The wheel and gearmotor of a steered corner hang from this plate, which itself hangs on three standoffs.

Datum: the tyre's centre seen from above, x outboard, y rearward. The M3 standoffs stand on the plate at (15, 0) and (-24.5, ±9). The tyre is 42 mm in diameter and 19 mm wide, and rises past the plate, whose underside is 5 mm above the axle. The gearmotor lies inboard against that underside, held by a saddle with M2 screws at (-16.5, ±9.2).

The worst wheel load is 3 N upward, and a skid can add 2.4 N sideways at the floor. Grit and threads on the tyre must not jam it. Eight thousand are needed each year.

One standoff is on the far side of the tyre, so the plate has to pass round the wheel. That makes it a ring with a tail for the inboard pair, 47.5 x 55 mm overall.

At the plate's height the tyre reaches √(21² - 5²) = 20.4 mm fore and aft. The window is 22 x 45 mm, which leaves about 2 mm at the ends and 1.5 mm beside the tread.

It is laser-cut from 2 mm MDF, to keep weight off the steering. The outboard standoff takes 3 x 24.5 / 39.5 = 1.9 N. At the window's inner edge that bends the two 5 mm rails with 1.9 x 26 = 49 N mm, about 7 N/mm². A skid can about double this, so the rails are the place to watch in a load test.

The tail's edge runs 4 mm from its standoffs' centres, and it joins the ring with 6 mm radii.

CAD program (FreeCAD, mm):

```python
"""Ring plate."""

import FreeCAD as App
import Part
from FreeCAD import Vector

THIN = 2
M3_HOLE, M2_HOLE = 3.2, 2.2
SADDLE_X = -16.5
SADDLE_SCREW = 9.2
POST_OUT, POST_IN, POST_Y, POST_EDGE = 15, -24.5, 9, 4
RING_Y, RING_IN, WINDOW_X, WINDOW_Y = 27.5, -16, 11, 22.5


def span(x0, x1, y0, y1, r):
    """A plate between its four edges, with rounded corners."""
    box = Part.makeBox(x1 - x0, y1 - y0, THIN, Vector(x0, y0, 0))
    return box.makeFillet(r, corners(box, (x0, y0), (x1, y0), (x1, y1), (x0, y1)))


def corners(shape, *spots):
    """The shape's upright edges at these spots."""
    return [min(shape.Edges, key=lambda e: e.CenterOfMass.distanceToPoint(Vector(x, y, THIN / 2))) for x, y in spots]


def both(*spots):
    """These spots, and their mirror images across the x axis."""
    return [(x, side * y) for x, y in spots for side in (-1, 1)]


FORK_POSTS = [(POST_OUT, 0), *both((POST_IN, POST_Y))]
SADDLE_SCREWS = both((SADDLE_X, SADDLE_SCREW))

outer, inner, wide = POST_OUT + POST_EDGE, POST_IN - POST_EDGE, POST_Y + POST_EDGE
plate = span(RING_IN, outer, -RING_Y, RING_Y, r=6)
plate = plate.fuse(span(inner, 0, -wide, wide, r=4)).removeSplitter()
plate = plate.makeFillet(6, corners(plate, *both((RING_IN, wide))))

cuts = [span(-WINDOW_X, WINDOW_X, -WINDOW_Y, WINDOW_Y, r=2)]
cuts += [Part.makeCylinder(M3_HOLE / 2, THIN, Vector(x, y, 0)) for x, y in FORK_POSTS]
cuts += [Part.makeCylinder(M2_HOLE / 2, THIN, Vector(x, y, 0)) for x, y in SADDLE_SCREWS]

result = plate.cut(cuts)
Part.show(result)
```
